This clear vessel holds cell culture media, 500 mL upright or 400 mL with its neck leaning 40 to 50° from vertical; it stands unaided on a bench both ways, open or closed, and is marked at each 100 mL. Measured down from the rim, its neck takes a GL 56 closure (56 mm thread, 4 mm pitch, engaged from 3 to 13 mm) whose 44.45 mm plug seals 1.5 mm deep in the mouth, whose 49 mm ring presses on the rim, and whose skirt, 57 mm inside, hangs to 20 mm; below that, a silicone tag ring needs a seat 54 to 55 mm across. It bears 1 bar from outside, steam at 121 °C and cold of −30 °C, weighs at most 530 g, is at most 140 mm wide with a 95 mm grip for one gloved hand, and 50,000 are made a year.

Borosilicate 3.3 stands repeated steam. It is blown in a split mould that parts through the neck's axis, then annealed.

A low bulb, 124 mm wide, leaves room for a second base at 45° that starts 26.5 mm from the axis, so the weight falls well inside either base. A 9 mm radius between the two lets a hand roll it over. Flats 82 mm apart give the grip and a plane face for the ticks.

The wall is 4.5 mm: 3.5 mm would overstress the flats under vacuum, and 6 mm would exceed the mass limit. Both bases are dished by 1.2 mm and stand on 0.3 mm dots, so that they don't rock.

The 44 mm bore squeezes the plug by 0.45 mm, and its 1.5 mm lip radius leads the plug in. A 2 mm flat on the rim meets the ring. The thread band is 12 mm long, 2 mm more than the closure uses, so the thread never stops it. The tag ring sits in a 54.4 mm groove under a bead.

The part in CadQuery (millimetres):

```python
"""Bottle, upright: the main base at z = 0, the neck along z, and the rim, from which the brief measures down, at z = 142."""

from math import cos, radians, sqrt, tan
import cadquery as cq

BODY_R, BELLY_Z = 62, 42
SHOULDER_R, HEEL_R = 86, 36
DEPTH, FACE_BLEND = 82, 14  # across the two grip faces
WALL = 4.5
TILT, TILT_BLEND = 45, 9
TILT_BASE_X = 26.5  # where the planes of the two bases meet
PUSH_UP, DISH_R = 1.2, 120
OVAL_X, OVAL_R = 24.8, 260  # the second base's dish is oval: its middle, and its radius from front to back
DOTS, DOT_ROWS = 60, (1.2, 3)
DOT_R, DOT_TIP, DOT_H = 0.7, 0.3, 0.3
NECK_BLEND, BEAD_BLEND = 3, 1.5
GROOVE_R, GROOVE_Z = 27.2, 115.5
BEAD_R, BEAD_Z = 30.3, 117.7
WAIST_R, WAIST_Z = 25.8, 123.2
RIM_Z, RIM_EDGE = 142, 1
BORE_R, LIP_R = 22, 1.5  # one smooth bore, whose rounded lip leads the plug in and is its seat
THREAD_D = 56
THREAD_L = 12
CORE_R, PILOT, FLANK = 26.5, 3, 1  # above the thread the neck is at the core's size, and guides the cap on
THREAD_R, THREAD_Z = THREAD_D / 2, RIM_Z - PILOT - THREAD_L
TICK_L, TICK_R, TICK_H = 9.5, 0.4, 0.15  # shallow and round-bottomed: glass bears no sharp notch
UPRIGHT_X, UPRIGHT_LEVELS = -3.5, (23.5, 37.1, 50, 63.2, 77.7)
TILTED_X, TILTED_LEVELS = 10, (27.3, 42.3, 55.2, 67.8)
# The planes of the flats look into the bottle
TILT_BASE = cq.Plane.XY(origin=(TILT_BASE_X, 0, 0)).rotated((0, -TILT, 0))
OVAL = cq.Location(TILT_BASE) * cq.Location((OVAL_X, 0, 0))
FRONT = cq.Plane((0, -DEPTH / 2, 0), (1, 0, 0), (0, 1, 0))
BACK = cq.Plane((0, DEPTH / 2, 0), (1, 0, 0), (0, -1, 0))


def flask(inset, neck):
    """The bulb with a neck of these corners (r, z, blend): the glass's outside, or with an inset the room in it."""
    shoulder_x, shoulder_r = BODY_R - SHOULDER_R, SHOULDER_R - inset
    heel_x = shoulder_x + sqrt(shoulder_r**2 - (BELLY_Z - inset) ** 2)
    neck_r = neck[0][0]
    neck_z = BELLY_Z + sqrt(shoulder_r**2 - (neck_r - shoulder_x) ** 2)
    outline = (
        cq.Workplane("XY")
        .moveTo(0, inset)
        .lineTo(heel_x, inset)
        .threePointArc((BODY_R - inset, BELLY_Z), (neck_r, neck_z))
        .polyline([(r, z) for r, z, _ in neck] + [(0, RIM_Z)], includeCurrent=True)
        .close()
    )
    half = cq.Sketch().face(outline.val())
    corners = [(heel_x, inset, HEEL_R - inset), (neck_r, neck_z, NECK_BLEND + inset), *neck]
    for r, z, blend in corners:
        if blend:
            half = half.reset().vertices(cq.NearestToPointSelector((r, z, 0))).fillet(blend)
    body = cq.Workplane("XZ").placeSketch(half.reset()).revolve(360, (0, 0, 0), (0, 1, 0))
    # Two grip faces and the second base
    for flat, blend in ((FRONT, FACE_BLEND), (BACK, FACE_BLEND), (TILT_BASE, TILT_BLEND)):
        kept = cq.Workplane(flat).workplane(offset=inset).rect(10 * BODY_R, 10 * BODY_R).extrude(5 * BODY_R)
        body = body.intersect(kept)
        body = body.faces(cq.selectors.DirectionMinMaxSelector(flat.zDir, False)).edges().fillet(blend - inset)
    return body


def push_up(body, inset):
    """The body with a round dish in its main base and an oval one in its second."""
    dish = cq.Workplane("XY").sphere(DISH_R + inset).rotate((0, 0, 0), (0, 1, 0), 90).translate((0, 0, PUSH_UP - DISH_R))
    oval = cq.Solid.makeTorus(OVAL_R - DISH_R, DISH_R + inset)
    oval = oval.moved(OVAL * cq.Location((0, 0, PUSH_UP - OVAL_R), (0, 1, 0), 90))
    return body.cut(dish).cut(cq.Workplane(obj=oval))


def stipple(base, across):
    """The places of the dots round a base's dish, which has this radius from front to back."""
    half_x, half_y = sqrt(2 * PUSH_UP * DISH_R), sqrt(2 * PUSH_UP * across)
    rows = [cq.Edge.makeEllipse(half_x + gap, half_y + gap) for gap in DOT_ROWS]
    return [
        base * cq.Location(row.positionAt((dot + shift) / DOTS)) * cq.Location((0, 0, -DOT_H))
        for row, shift in zip(rows, (0.25, 0.75))
        for dot in range(DOTS)
    ]


def outside():
    """The glass's outside, as the mould forms it."""
    neck = [(GROOVE_R, GROOVE_Z, BEAD_BLEND), (BEAD_R, BEAD_Z, BEAD_BLEND), (WAIST_R, WAIST_Z, BEAD_BLEND),
            (WAIST_R, THREAD_Z - 1.5 * FLANK, FLANK), (THREAD_R, THREAD_Z, 0), (THREAD_R, RIM_Z - PILOT, 0),
            (CORE_R, RIM_Z - PILOT + FLANK, FLANK), (CORE_R, RIM_Z, RIM_EDGE)]
    foot = (TILTED_X - TILT_BASE_X) * tan(radians(TILT))
    end = (TICK_L + TICK_R) / 2
    straight, bulge = end - TICK_R, TICK_R * sqrt(0.5)
    tick = (
        cq.Workplane("XZ")
        .workplane(offset=DEPTH / 2 + TICK_R - TICK_H)
        .moveTo(-end, 0)
        .threePointArc((-straight - bulge, bulge), (-straight, TICK_R))
        .lineTo(straight, TICK_R)
        .threePointArc((straight + bulge, bulge), (end, 0))
        .close()
        .revolve(360, (0, 0, 0), (1, 0, 0))
    )
    tilted = tick.rotate((0, 0, 0), (0, -1, 0), TILT)
    body = flask(0, neck)
    for level in UPRIGHT_LEVELS:
        body = body.cut(tick.translate((UPRIGHT_X, 0, level)))
    for level in TILTED_LEVELS:
        body = body.cut(tilted.translate((TILTED_X, 0, foot + level / cos(radians(TILT)))))
    return body


def room():
    """What the bottle holds."""
    return push_up(flask(WALL, [(BORE_R, RIM_Z, 0)]), WALL)


bottle = push_up(outside(), 0).cut(room())
bottle = bottle.faces(">Z").edges(cq.selectors.RadiusNthSelector(0)).fillet(LIP_R)

dot = cq.Solid.makeCone(DOT_TIP, DOT_R, DOT_H)
places = stipple(cq.Location(), DISH_R) + stipple(OVAL, OVAL_R)
result = bottle.union(cq.Workplane("XY").newObject([dot.moved(place) for place in places]))
```
